- Chassis of a 96 kg wall-climbing robot; it joins three steered wheels, a slewing turret and the shell.
- Datum: slew axis, x right as seen from the robot's front, y rearward, mm.
- Slew ring: 120 outside, eight M5 on 105; its gear turns 14 below the chassis' top.
- Steering housings: 66 spigots at (0,-285), (±161,250); six M5 on 94.
- Gear motors: axes (-153,0), (0,-200), (-87.4,207.5), (76,250); four M5, 36 square; their 38 pinions must lift through.
- Encoder bridge: three M4 on 136.
- Shell posts, M5: (±88,-318), (±72,-240), (±85,318), (±212,318), (±226,208), (±249,±112), (±90,±62); the last four pass over the gear.
- Box posts, M5: (±244,-94), (±244,64).
- Rope anchors: M8 at (±30,±367), (±30,±386). Worst load 4,100 N along y, 65 below the chassis' top.
- Earth screw M4: (-108,308).
- Cable clips, M4, along the leads' runs on top.
- Tether's leads, 7 and 4 across, pass down through the plate to the box's gland at (-232,28).
- Two a year.

Everything bolts to one plane, so one flat plate does the job without welds that would pull the bearing seats out of line. It is 12 mm 6061-T6, laser cut, then bored for ring, housings and motors, and drilled and tapped in a jig. It stays bare because it carries the earth.

The rope is the hardest load on the plate. Its 4,100 N act 59 mm below the plate's middle, which gives 242 N m. The weakest section, beside the rear window, has about 96 mm of width left: 242,000 / (96 × 12² / 6) = 105 MPa, plus 4 MPa of tension, against a yield of 276.

The slew ring sits in a 2 mm recess that centres it. Motor holes are 40 mm, so the 38 mm pinions pass. The four post screws over the slew gear are countersunk, as only 2 mm lies between plate and gear. Windows take out weight between the seats; the one at (-230,34) also lets the tether's leads down to the box, and must stay open.

CAD program (FreeCAD, mm):

```python
"""Chassis. z is the height over the floor: the plate lies from 242 to 254."""

import math
import FreeCAD as App
import Part
from FreeCAD import Vector

CHASSIS_Z, CHASSIS_T = 242, 12
CHASSIS_TOP = CHASSIS_Z + CHASSIS_T
CHASSIS_HALF = [(58, -396), (104, -330), (104, -215), (262, -128), (262, 128), (236, 200), (236, 332), (104, 332), (58, 396)]
CHASSIS_WINDOWS = [(125, -156, 76, 44), (0, -110, 140, 60), (-150, 62, 84, 48), (-222, -55, 34, 70), (-22, 178, 44, 70), (0, 305, 120, 60), (142, -52, 76, 96), (142, 48, 76, 80), (-150, -68, 44, 60)]
MAINS_WINDOW = (-230, 34, 28, 44)
CLIP_REACH = 14
CLIPS = {"mains 1": (-204, 165, -90), "mains 2": (-226, 92, -90), "left 1": (-112, 138, -30), "left 2": (-10, 108, 0), "left 3": (120, 104, 0), "left 4": (198, 40, -90), "left 5": (198, -95, -90), "motor": (14, 215, 90),
         "right 1": (205, 122, -55), "right 2": (228, 15, -90), "right 3": (228, -70, -90), "front 1": (-110, -203, -30), "front 2": (-170, -160, 0), "slew 1": (-125, -126, 0), "slew 2": (-222, -132, 20)}  # place, and the way the leads run
FRONT_POSTS = [(k * x, y) for k in (-1, 1) for x, y in ((88, -318), (72, -240))]
REAR_POSTS = [(k * x, y) for k in (-1, 1) for x, y in ((85, 318), (212, 318), (226, 208))]
SIDE_POST_X, SIDE_POST_Y = 249, (-112, 112)
MIDDLE_POSTS = [(k * 90, j * 62) for k in (-1, 1) for j in (-1, 1)]
ANCHOR_BOLTS = [(k * 30, y) for k in (-1, 1) for y in (-386, -367)]
TRAY_POSTS = [(k * 244, y) for k in (-1, 1) for y in (-94, 64)]
BOND_AT = (-108, 308)
MODULES = [(0, -285, 0), (-161, 250, 0), (161, 250, 180)]  # steering axis, and which way the drive motor lies
MODULE = 2
PINION_Z = 17
RING_Z = 68
SLEW_Z = 136
HOUSING_PILOT = 66
HOUSING_PCD = 94
STEER_MOTORS = (90, -30, 180)  # where each pinion lies from its steering axis
CAP_ANGLES = (170, -90, -90)  # how far each steering housing is turned, and its six screws with it
RING_AT = MODULE * (RING_Z + PINION_Z) / 2
SLEW_AT = MODULE * (SLEW_Z + PINION_Z) / 2
WORM = {"medium": (30, 28, 34, 72, 18, 5), "large": (36, 34, 44, 78, 22, 6)}  # nose radius, worm offset, thickness, motor length, half hole pitch, screw
WORM_PILOT = {"medium": 40, "large": 24}  # the chassis' holes pass a pinion, so that slew and steering motors lift out with it
RING_OD = 120
RING_PITCH = 85
RING_OUTER_PCD = 105
RING_SINK, RING_FIT = 2, RING_OD + 0.04  # its recess in the chassis
BRIDGE_PCD = 136
CLEAR = {3: 3.4, 4: 4.5, 5: 5.5, 6: 6.6, 8: 9, 10: 11}
COUNTERBORE = {3: 6.5, 4: 8, 5: 10, 6: 11, 8: 15}
LEAD_IN = 0.5


def polar(r, angle):
    return r * math.cos(math.radians(angle)), r * math.sin(math.radians(angle))


def circle_of(pcd, count, start=0):
    return [polar(pcd / 2, start + 360 * k / count) for k in range(count)]


def oblong_of(w, h):
    return [(i * w / 2, j * h / 2) for i in (-1, 1) for j in (-1, 1)]


def at(x, y, z=0, angle=0):
    """A place, turned by angle about its z."""
    return App.Placement(Vector(x, y, z), App.Rotation(Vector(0, 0, 1), angle))


def rounded(body, r):
    """Rounds the upright edges of a plate."""
    return body.makeFillet(r, [e for e in body.Edges if e.BoundBox.ZLength > CHASSIS_T / 2])


def cut(body, tool, places):
    """Takes the tool out of the body at each place; its z points out of the face."""
    return body.cut([tool.transformed(place.toMatrix()) for place in places])


def plain(d, depth):
    return Part.makeCylinder(d / 2, depth, Vector(0, 0, -depth))


def counterbored(m, sink, depth):
    return plain(COUNTERBORE[m], sink).fuse(plain(CLEAR[m], depth))


def countersunk(m, depth):
    """For ISO 10642, whose head is 2.24 d across."""
    r = CLEAR[m] / 2
    sink = 1.12 * m - r
    head = Part.makeCone(r, 1.12 * m, sink, Vector(0, 0, -sink))
    return head.fuse(Part.makeCylinder(r, depth - sink, Vector(0, 0, -depth)))


def seat(d, width, hole=0, depth=0):
    """A bore with its lead-in and, under it, the hole through its shoulder."""
    lead_in = Part.makeCone(d / 2, d / 2 + LEAD_IN, LEAD_IN, Vector(0, 0, -LEAD_IN))
    bore = lead_in.fuse(Part.makeCylinder(d / 2, width - LEAD_IN, Vector(0, 0, -width)))
    return bore.fuse(plain(hole, depth)) if hole else bore


def on_face(z, points, way=1):
    turn = App.Rotation(Vector(1, 0, 0), 0 if way > 0 else 180)
    return [App.Placement(Vector(x, y, z), turn) for x, y in points]


SIDE_POSTS = [(k * SIDE_POST_X, y) for k in (-1, 1) for y in SIDE_POST_Y]
OUTER_POSTS = FRONT_POSTS + REAR_POSTS + SIDE_POSTS
STEER_PINIONS = [at(x, y, 0, angle) * at(RING_AT, 0) for (x, y, _), angle in zip(MODULES, STEER_MOTORS)]
SLEW_PINION = at(0, 0, 0, 180) * at(SLEW_AT, 0)
HOUSINGS = [at(x, y, 0, angle) for (x, y, _), angle in zip(MODULES, CAP_ANGLES)]
CLIP_PLACES = {name: at(x, y, CHASSIS_TOP, angle) for name, (x, y, angle) in CLIPS.items()}
CLIP_SCREWS = [place * at(0, CLIP_REACH) for place in CLIP_PLACES.values()]


def worm_holes(size):
    return oblong_of(2 * WORM[size][4], 2 * WORM[size][4])


top = at(0, 0, CHASSIS_TOP)
anchors = [(k * x, k * y) for k in (-1, 1) for x, y in ANCHOR_BOLTS]

corners = [Vector(x, y, CHASSIS_Z) for x, y in CHASSIS_HALF + [(-x, y) for x, y in CHASSIS_HALF[::-1]]]
plate = Part.Face(Part.makePolygon(corners + corners[:1])).extrude(Vector(0, 0, CHASSIS_T))
chassis = rounded(plate, 8)
windows = [rounded(Part.makeBox(w, h, CHASSIS_T, Vector(x - w / 2, y - h / 2, CHASSIS_Z)), 12)
           for x, y, w, h in (*CHASSIS_WINDOWS, MAINS_WINDOW)]
chassis = chassis.cut(windows)
chassis = cut(chassis, seat(RING_FIT, RING_SINK, RING_PITCH + 8, CHASSIS_T), [top])
chassis = cut(chassis, seat(HOUSING_PILOT, CHASSIS_T), [top * h for h in HOUSINGS])
chassis = cut(chassis, seat(WORM_PILOT["medium"], CHASSIS_T), [top * p for p in (*STEER_PINIONS, SLEW_PINION)])
chassis = cut(chassis, plain(5, CHASSIS_T), [top * h * at(*p) for h in HOUSINGS for p in circle_of(HOUSING_PCD, 6, 30)] + on_face(CHASSIS_TOP - RING_SINK, circle_of(RING_OUTER_PCD, 8)))
chassis = cut(chassis, plain(5, CHASSIS_T), [top * m * at(*p) for m in (*STEER_PINIONS, SLEW_PINION) for p in worm_holes("medium")])
chassis = cut(chassis, plain(4, CHASSIS_T), on_face(CHASSIS_TOP, [BOND_AT, *circle_of(BRIDGE_PCD, 3)]) + CLIP_SCREWS)
chassis = cut(chassis, plain(CLEAR[5], CHASSIS_T), on_face(CHASSIS_TOP, OUTER_POSTS + TRAY_POSTS))
chassis = cut(chassis, countersunk(5, CHASSIS_T), on_face(CHASSIS_Z, MIDDLE_POSTS, -1))  # flush, over the slew gear
chassis = cut(chassis, counterbored(8, 5, CHASSIS_T), on_face(CHASSIS_TOP, anchors))

result = chassis
Part.show(result)
```
